A motor drive's electronics sit in a box 79 mm wide and high, and this cover closes its rear end to IP66 and shows three status lights. The box's sides are upright over their middle 54 mm, then lean in to a flat 73.4 mm wide at top and bottom; the recess for the cover follows this outline, with its four corners rounded to 3.2 mm. The box ends in a recess 3.5 mm deep inside a rim 1.5 mm thick, 2.3 mm on the lights' side; from the recess floor an eight-sided mouth goes 5 mm further in, 72.8 mm across its flats and 90.6 mm across its cut corners, with its eight edges rounded to 6 mm. Measured from the box's axis, M2.5 threads wait in the recess floor at ±32.8 mm across and ±34.5 mm up. The lights need 3 mm light pipes with heads 4 mm across and 1 mm high, 29 mm to one side at heights of −7, 0 and 7 mm. Nothing may stand out behind the box, and the cover must not go in the wrong way round. The run is 3,000 a year.

A plate 3.5 mm thick fills the recess flush, and a skirt 4.7 mm deep enters the mouth with 0.1 mm of play. I die-cast both as one piece in A380 and mill the seat, skirt and O-ring groove.

The seal sits round the skirt and not under the plate, so its squeeze comes from the milled sizes and not from how hard the screws are tightened. A 2 mm cord has 1.6 mm of room, which is 20%. The skirt is hollowed out and keeps about 2 mm of metal behind the groove.

The four countersunk screws lie outside the mouth, so their holes need no seals. The light pipes do pass inside it; their stepped holes are 0.2 mm wider than the pipes, which leaves room for a sealing glue. On the lights' side the plate is 0.8 mm narrower, to match the thicker rim, and so it fits one way only.

CAD program (build123d, mm):

```python
"""Rear cover. Lies flush in the end of the drive housing.

x is across and y up from the box's axis; z runs to the rear from the recess floor.
"""

import math
from build123d import *

QUARTERS = [(1, 1), (-1, 1), (-1, -1), (1, -1)]


def lean(depth, draft):
    """How far a face with this draft moves over this depth."""
    return depth * math.tan(math.radians(draft))


BOX, BOX_TOP, BOX_SIDE = 79, 73.4, 54  # the drive box: overall, its flat top, the upright part of its side
CLEAR_M2_5 = 2.8
COVER_RIM = 1.5
COVER_R = 3.2
COVER_T = 3.5
COVER_PLAY = 0.15
COVER_KEY = 0.8  # the rim is thicker beside the lights, so that the cover goes in one way only
MOUTH_HALF = 36.4
MOUTH_CORNER = 45.3
MOUTH_R = 6
MOUTH_LEAD_IN = 0.4
SKIRT_L, SKIRT_PLAY, SKIRT_WALL = 4.7, 0.1, 3.6
COVER_GROOVE_AT = 0.8
COVER_GROOVE_W = 2.7
COVER_GROOVE_DEPTH = 1.6
COVER_SCREWS = [(a * 32.8, b * 34.5) for a, b in QUARTERS]
LIGHTS = [(-29, y) for y in (-7, 0, 7)]
LIGHT_D = 3
LIGHT_HEAD_D = 4
LIGHT_HEAD_L = 1
GLUE_GAP = 0.2


def octagon(half, corner, radius, z=0):
    """A square with cut corners; half and corner are distances from the axis."""
    short = corner * math.sqrt(2) - half
    with BuildSketch(Plane.XY.offset(z)) as outline:
        Polygon(*[(a * x, b * y) for a, b in QUARTERS for x, y in [(half, short), (short, half)][::a * b]], align=None)
        fillet(outline.vertices(), radius)
    return outline.sketch


def box_outline(inset=0.0, radius=0.0, z=0):
    """The section of the drive box, drawn in by inset."""
    with BuildSketch(Plane.XY.offset(z)) as outline:
        Polygon(*[(a * x / 2, b * y / 2) for a, b in QUARTERS for x, y in [(BOX, BOX_SIDE), (BOX_TOP, BOX)][::a * b]], align=None)
        if inset:
            offset(amount=-inset, kind=Kind.INTERSECTION)
            fillet([v for v in outline.vertices() if abs(v.Y) > BOX_SIDE / 2 + 2], radius)
    return outline.sketch


def cover_outline(inset, radius, z=0):
    """The section of the drive box, drawn in by inset, and by the key on the side of the lights."""
    with BuildSketch(Plane.XY.offset(z)) as outline:
        add(box_outline(inset, radius))
        with Locations((inset + COVER_KEY - BOX, 0)):
            Rectangle(BOX, BOX, mode=Mode.SUBTRACT)
    return outline.sketch


def mouth_outline(inset=0.0, z=0):
    """The mouth of the drive housing, drawn in by inset."""
    return octagon(MOUTH_HALF - inset, MOUTH_CORNER - inset, MOUTH_R - inset, z)


def cover_plate(stock=0.0):
    """The plate narrows inward; it is cast with stock on its seat."""
    with BuildPart() as plate:
        inset, taper = COVER_RIM + COVER_PLAY, lean(COVER_T + stock, 2.5)
        loft([cover_outline(inset + taper, COVER_R - taper, -stock), cover_outline(inset, COVER_R, COVER_T)], ruled=True)
    return plate.part


def cover_hollow(stock=0.0):
    """Cored out inside the skirt."""
    with BuildPart() as hollow:
        loft([mouth_outline(SKIRT_WALL + lean(SKIRT_L + z, 4), z) for z in (-SKIRT_L - stock, 0)], ruled=True)
        fillet(hollow.edges().group_by(Axis.Z)[-1], 0.8)
    return hollow.part


SUNK_HEAD = (5.6, 1.55, 1.5)  # ISO 10642 M2.5

with BuildPart() as cover:
    add(cover_plate())
    extrude(mouth_outline(SKIRT_PLAY), amount=-SKIRT_L)
    chamfer(cover.edges().group_by(Axis.Z)[0], MOUTH_LEAD_IN)
    with BuildSketch(Plane.XY.offset(-COVER_GROOVE_AT)):
        add(mouth_outline())
        add(mouth_outline(COVER_GROOVE_DEPTH), mode=Mode.SUBTRACT)
    extrude(amount=-COVER_GROOVE_W, mode=Mode.SUBTRACT)
    add(cover_hollow(), mode=Mode.SUBTRACT)
    with Locations(*[(x, y, COVER_T) for x, y in COVER_SCREWS]):
        CounterSinkHole(CLEAR_M2_5 / 2, SUNK_HEAD[0] / 2, counter_sink_angle=90)
    with Locations(*[(x, y, COVER_T) for x, y in LIGHTS]):
        CounterBoreHole((LIGHT_D + GLUE_GAP) / 2, (LIGHT_HEAD_D + GLUE_GAP) / 2, LIGHT_HEAD_L)

result = cover.part
```
